An 08B drive chain between two axles of a barn robot needs a roller that bears down on its upper run and takes up slack. The roller turns on a fixed steel journal of 15.8 mm, between a shoulder and a retaining ring 35 mm apart. Measured from the shoulder, the chain's middle is at 21.4 mm, and the chain is 17 mm wide over its pins. It runs at 0.12 m/s in both directions. With the chain fully worn and pulling on this run, the roller carries up to 900 N. Oil is occasional and feed dust is normal. We need 400 a year, and it should be quiet and cheap to replace.

The load is 900 N at low speed, with little oil, so I choose a plain plastic roller that is its own bearing. Acetal runs on steel without regular greasing and doesn't wear the chain's plates. It is turned from rod.

The bore is 16 mm, 0.2 mm over the journal. The roller is 34 mm long, which leaves about 1 mm of end play. It covers the chain's whole width although the chain runs off centre. Pressure in the bore is 900/(16 × 34) = 1.7 MPa. At 50 mm outside diameter the roller turns at 46 rpm, so the bore slides at under 0.04 m/s, a light duty for acetal.

The wall is 17 mm thick, so the link plates can wear grooves for a long time before the roller weakens. I leave the outside plain, without teeth or flanges: the sprockets guide the chain. The outer edges have a 0.3 mm chamfer.

The part in FreeCAD (millimetres):

```python
"""Chain tensioner."""

import FreeCAD as App
import Part
from FreeCAD import Vector

TENSIONER_D = 50
TENSIONER_L = 34
SLEEVE_D = 16

outer = TENSIONER_D
bore = SLEEVE_D
length = TENSIONER_L

piece = Part.makeCylinder(outer / 2, length)
piece = piece.makeChamfer(0.3, [e for e in piece.Edges if isinstance(e.Curve, Part.Circle)])
piece = piece.cut(Part.makeCylinder(bore / 2, length))

result = piece
Part.show(result)
```
